Each year 400 bench syringe pumps need a wall that closes the left end of a sheet-steel shell. Measured from the wall's outer face, mid-depth and the underside, the shell ends at x 1.5 mm and follows the corners (y −139, z 0), (−139, 18.5), (−44, 85), (139, 85) and (139, 0), each rounded to 3 mm; its bottom edges turn in by 14.5 mm at front and rear and are cut at 45° at the ends, and the joint must be closed and smooth for wiping with 70 % ethanol. A removable floor plate lies against the underside from x 10 mm inward, on M3 screws at x 20 mm, y −114, −70, 62 and 106 mm, of which the first and last also hold feet that each carry 5.7 × 9.81 / 4 = 14 N.

The wall has to finish the shell's end and give the floor plate something to screw to. One piece of 1.5 mm DC01 steel does both: it is laser-cut to the shell's outline and bent once along the bottom. It is then welded to the shell, which closes the joint, and the outer edge is dressed to a 1.4 mm radius before powder coating.

The bottom flange reaches 28 mm inward, so 5.9 mm of metal remains beyond each screw hole. M3 has a 0.5 mm pitch, and the sheet would hold only three turns of it. The four holes are therefore 4.2 mm, for pressed-in nuts that survive repeated removal of the plate.

Towards front and rear the flange narrows to 14 mm and ends at 45°, which keeps it at least 0.5 mm clear of the shell's turned-in edges. The bend stops 4 mm short of the wall's ends. Cutting the wall away there as a relief would leave a notch 4 mm long and 3 mm high at each corner, open into the shell. The wall therefore keeps its flat corners down to the underside, and only a 0.5 mm slit parts each of them from the bend. The slit runs on, up to 0.7 mm wide, along the flange's 45° end to the floor plate. As far as the plate's edge it is filled with weld and dressed flush before powder coating.

CAD program (build123d, mm):

```python
"""Left wall."""

from math import cos, radians, sin
from build123d import *

LENGTH, DEPTH, HEIGHT = 280, 278, 85
SHEET, BEND_R, SEAM_R = 1.5, 1.5, 1.4
DECK_DEPTH, SLOPE = 183, 35
FOOT_X = 120
FOOT_YS = (-114, 106)
RETURN_W = 14
FLANGE_W = 28
MITRE_GAP = 0.5
PLATE_SCREW_YS = (-70, 62)
OUTER_R = BEND_R + SHEET
BROW_Y = DEPTH / 2 - DECK_DEPTH
SLOPE_L = (DEPTH - DECK_DEPTH) / cos(radians(SLOPE))
LIP_H = HEIGHT - SLOPE_L * sin(radians(SLOPE))
CLINCH_HOLE = 4.2


def side_outline():
    with BuildSketch() as outline:
        Polygon((-DEPTH / 2, 0), (DEPTH / 2, 0), (DEPTH / 2, HEIGHT), (BROW_Y, HEIGHT), (-DEPTH / 2, LIP_H), align=None)
        fillet(outline.vertices(), OUTER_R)
    return outline.sketch


def wall_flange():
    y, mitre = DEPTH / 2 - OUTER_R - 2 * MITRE_GAP, RETURN_W - OUTER_R
    with BuildSketch() as flange:
        Polygon((OUTER_R, 0), (FLANGE_W, 0), (FLANGE_W, y - mitre), (RETURN_W, y - mitre), (OUTER_R, y), align=None)
        mirror(about=Plane.XZ)
        with Locations([(LENGTH / 2 - FOOT_X, y) for y in FOOT_YS + PLATE_SCREW_YS]):
            Circle(CLINCH_HOLE / 2, mode=Mode.SUBTRACT)
    return flange.sketch


with BuildPart() as wall:
    with BuildSketch(Plane.YZ):
        add(side_outline())
    extrude(amount=SHEET)
    fillet(wall.faces().sort_by(Axis.X)[0].edges(), SEAM_R)  # the seam is dressed round
    Box(2 * OUTER_R, DEPTH - 2 * (OUTER_R + MITRE_GAP), 2 * OUTER_R, mode=Mode.SUBTRACT)  # room for the bend and a slit at each end
    with BuildSketch(Plane.XZ):
        with Locations((OUTER_R, OUTER_R)):
            Circle(OUTER_R)
            Circle(BEND_R, mode=Mode.SUBTRACT)
        Rectangle(OUTER_R, OUTER_R, align=Align.MIN, mode=Mode.INTERSECT)
    extrude(amount=wall_flange().bounding_box().max.Y, both=True)
    extrude(wall_flange(), SHEET, dir=(0, 0, 1))

result = wall.part
```
